Cables enter a robot's pedestal through a small steel box built against its round wall. The box is open at the top, and this part closes it against dust and dropped tools.

What it meets, measured from the pedestal's axis:

- pedestal wall, 700 mm outside diameter;
- box front, outer face at 475 mm;
- box sides, outer faces 100 mm either side of the centre line;
- box wall 6 mm thick, with outer corners of 12 mm radius and a level top edge.

The box is never opened from above, since its connector is on the front. No machine load reaches the part. The joint all round must be tight and leave no sharp overhang. 120 are needed a year.

Since nobody opens the box from above, the lid can be welded on and needs no screws, seal or flange. It is one flat laser-cut piece of 6 mm S235, the same gauge as the box, so both sides of the weld heat alike.

Its edge follows the middle of the box wall: 472 mm from the axis in front and 97 mm to each side, with 9 mm corners. That leaves 3 mm of the wall's top edge showing all round, which is a ready step for a fillet weld, and nothing overhangs.

The back edge is an arc of 350 mm radius that lies against the pedestal wall. On the centre line the lid is 122 mm deep.

CAD program (FreeCAD, mm):

```python
"""Connector box lid."""

import FreeCAD as App
import Part
from FreeCAD import Vector

DRUM_D = 700
PANEL_RADIUS = 475
PANEL_HALF = 100
PANEL_T = 6
PANEL_FRONT = PANEL_RADIUS - PANEL_T / 2

half = PANEL_HALF - PANEL_T / 2
part = Part.makeBox(PANEL_FRONT, 2 * half, PANEL_T, Vector(0, -half, 0))
corners = [
    e for e in part.Edges
    if abs(e.CenterOfMass.x - PANEL_FRONT) < 1e-3 and abs(e.CenterOfMass.z - PANEL_T / 2) < 1e-3
]
part = part.makeFillet(9, corners)
part = part.cut(Part.makeCylinder(DRUM_D / 2, PANEL_T))

result = part
Part.show(result)
```
